- Middle body of a hollow robot wrist, with a turning joint at each end.
- Datum: the arm's axis. The joint centres lie on it, 140 mm apart; each joint's axis leans 35° from it, and the two cross between them, on the thick side.
- At each joint, along its axis from the centre inward: bearing 160×186×13 from 2 to 15 mm; its M190×1 ring nut outside that, threaded from −6 to 2; a turning gear 177 mm across up to 33; a flanged bush of 98 mm with sealed bearings in it, seated at 35 and ending at 43; beyond it, turning parts 87 mm across.
- The first bush transmits 225 N m through four 4 mm dowels on 107; the second is held by four M4 screws on 109.
- Each nut needs a lock. The gears need grease, and a 4 mm gauge pin sets the zero.
- Overspray and solvent outside.
- 800 a year.

The joint planes meet 70 / tan 35° = 100 mm from the arm's axis, so the body runs out to almost nothing on one side. A casting gains little here. I saw it with two mitres from 204 mm bar in 6061-T6 and turn each socket on an angle plate; it is then anodised.

Each socket steps inward: thread, bearing seat of 186.04 mm, a 181 mm room for the gear, the 98 mm bush seat and a 90 mm passage. The skirt round the thread is 200 mm across, which leaves 4.7 mm of wall at the thread's relief. Round the thick side the leftover shoulder is milled away.

Each dowel carries 225 / (4 × 0.0535) = 1,051 N. Over 6 mm of depth that presses the aluminium with 44 MPa, which it bears.

An M4 thread through each skirt takes the nut's lock screw. An M6 hole leads grease in on the thick side, but only to the passage: the bushes and their sealed bearings shut both gear rooms off from it, so from this hole alone the 177 mm gears would get none. A second M6 hole, also on the thick side, runs square to the first joint's axis and 30 mm along it from the centre, through the 9.7 mm wall into the gear's room. The two rooms open into each other on the thin side, so this one feeds both. Each hole takes a grease nipple.

An M10×1 plug keeps paint out of the gauge hole. On the round bar its 14 mm sealing ring would stand off by 7² / 204 = 0.24 mm at two sides, so a flat 17 mm across and 0.5 mm deep is spot-faced for it.

The part in OpenSCAD (millimetres):

```openscad
// Wrist wedge.

$fn = 96;
FINE = 192;  // facets of the large turned faces
eps = 0.01;

WEDGE = 140;
SLANT = 35;
MAIN_BEARING = [160, 186, 13];

// along a slanted axis
JOINT_R = 100;
JOINT_SKIRT = -6;
JOINT_SEAT = 15;
JOINT_FLOOR = 35;
JOINT_THREAD = 190;
JOINT_BUSH = 98;
JOINT_PINS = 107;

MAIN_SEAT = MAIN_BEARING[1] / 2 + 0.02;  // the main bearings' outer rings slide in, and are clamped
BUSH_END = JOINT_FLOOR + 8;
RELIEF = 2;
SOCKET_RELIEF = JOINT_THREAD + 0.6;

// half sections: r, z, chamfer
SOCKET = [
    [JOINT_THREAD / 2, JOINT_SKIRT],
    [JOINT_THREAD / 2, 3.5 - RELIEF],
    [SOCKET_RELIEF / 2, 3.5 - RELIEF],
    [SOCKET_RELIEF / 2, 3.5],
    [MAIN_SEAT, 3.5, 0.5],
    [MAIN_SEAT, JOINT_SEAT],
    [90.5, JOINT_SEAT],
    [90.5, JOINT_FLOOR],
    [JOINT_BUSH / 2, JOINT_FLOOR, 0.5],
    [JOINT_BUSH / 2, BUSH_END + 0.5],
    [45, BUSH_END + 0.5],
    [45, 100],
    [0, 100]
];
SKIRT = [  // its shoulder just clears the other skirt at the wedge's thin side
    [JOINT_R + 30, 25.5],
    [JOINT_R, 15],
    [JOINT_R, JOINT_SKIRT, 0.8]
];

// the shoulder is milled away round the thick side
BLEND_R = JOINT_R + 10.2;
BLEND_CUTTER = 20;
BLEND_ANGLE = 80;
BLEND_END = 37;

WEDGE_D = 204;
NUT_LOCK_Z = JOINT_SKIRT + 4;

function toward(p, q, c) = p + c * (q - p) / norm(q - p);

function xy(p) = [p[0], p[1]];

// A polygon whose corners (r, z, chamfer) are broken.
function chamfered(points) = let (n = len(points)) [
    for (i = [0 : n - 1])
        let (
            p = xy(points[i]),
            before = xy(points[(i + n - 1) % n]),
            after = xy(points[(i + 1) % n]),
            c = len(points[i]) > 2 ? points[i][2] : 0
        )
        each (c > 0 ? [toward(p, before, c), toward(p, after, c)] : [p])
];

function arc(r, first, last, step, centre = [0, 0]) =
    [for (a = [first : step : last]) centre + r * [cos(a), sin(a)]];

module slanted() {
    rotate([0, SLANT, 0]) children();
}

module far_slanted() {
    translate([0, 0, WEDGE]) rotate([180, 0, 0]) slanted() children();
}

module arc_slot(r, width, angle) {
    w = width / 2;
    polygon(concat(
        arc(r + w, -angle, angle, 2),
        arc(w, angle + 5, angle + 175, 5, r * [cos(angle), sin(angle)]),
        arc(r - w, angle, -angle, -2),
        arc(w, 185 - angle, 355 - angle, 5, r * [cos(angle), -sin(angle)])
    ));
}

// All that is cut away about one slanted axis.
module joint() {
    rotate_extrude($fn = FINE)
        polygon(chamfered(concat([[0, -160], [220, -160], [220, SKIRT[0][1]]], SKIRT, SOCKET)));
    linear_extrude(BLEND_END) arc_slot(BLEND_R, BLEND_CUTTER, BLEND_ANGLE);
}

// A hole down from z = 0. tap: length of thread, of size d. seat: diameter and depth of a counterbore. flat: without a drill point.
module drill(d, depth, tap = 0, pitch = 0, seat = [], flat = false) {
    core = d - pitch;
    point = flat ? 0 : core / 2 * tan(20);
    rotate_extrude()
        polygon([
            [0, eps],
            if (len(seat) > 0) each [[seat[0] / 2, eps], [seat[0] / 2, -seat[1]]],
            if (tap > 0) each [[d / 2, len(seat) > 0 ? -seat[1] : eps], [d / 2, -tap]],
            if (tap < depth) each [[core / 2, tap > 0 ? -tap : eps], [core / 2, -depth]],
            [0, -depth - point]
        ]);
}

// Places holes in the socket's floor, evenly round the axis.
module on_floor(d) {
    for (a = [45 : 90 : 315])
        rotate(a) translate([d / 2, 0, JOINT_FLOOR]) rotate([180, 0, 0]) children();
}

// Places a hole that starts on the outside, at height z.
module radial(r, z) {
    translate([r, 0, z]) rotate([0, 90, 0]) children();
}

module nut_lock() {
    radial(JOINT_R + 0.2, NUT_LOCK_Z) drill(4, 5.5, tap = 5.5, pitch = 0.7, flat = true);
}

module wedge_holes() {
    // pins
    slanted() on_floor(JOINT_PINS) drill(4, 7.5, flat = true);

    // bush
    far_slanted() on_floor(JOINT_PINS + 2) drill(4, 7.5 + 2.5 * 0.7, tap = 7.5, pitch = 0.7);

    // locks
    slanted() nut_lock();
    far_slanted() nut_lock();

    // grease
    radial(WEDGE_D / 2, WEDGE / 2) drill(6, 30, tap = 9, pitch = 1, flat = true);  // into the passage
    slanted() radial(JOINT_R + 0.2, 30) drill(6, 10, tap = 10, pitch = 1, flat = true);  // into the gear rooms

    // gauge
    translate([0, WEDGE_D / 2, WEDGE / 2]) rotate([-90, 0, 0]) {
        drill(10, 8.5 + 2.5, tap = 8.5, pitch = 1, seat = [17, 0.5]);  // a plug on a spot face keeps paint out of it
        drill(4, 18);
    }
}

difference() {
    translate([0, 0, -90]) cylinder(d = WEDGE_D, h = WEDGE + 180, $fn = FINE);
    slanted() joint();
    far_slanted() joint();
    wedge_holes();
}
```
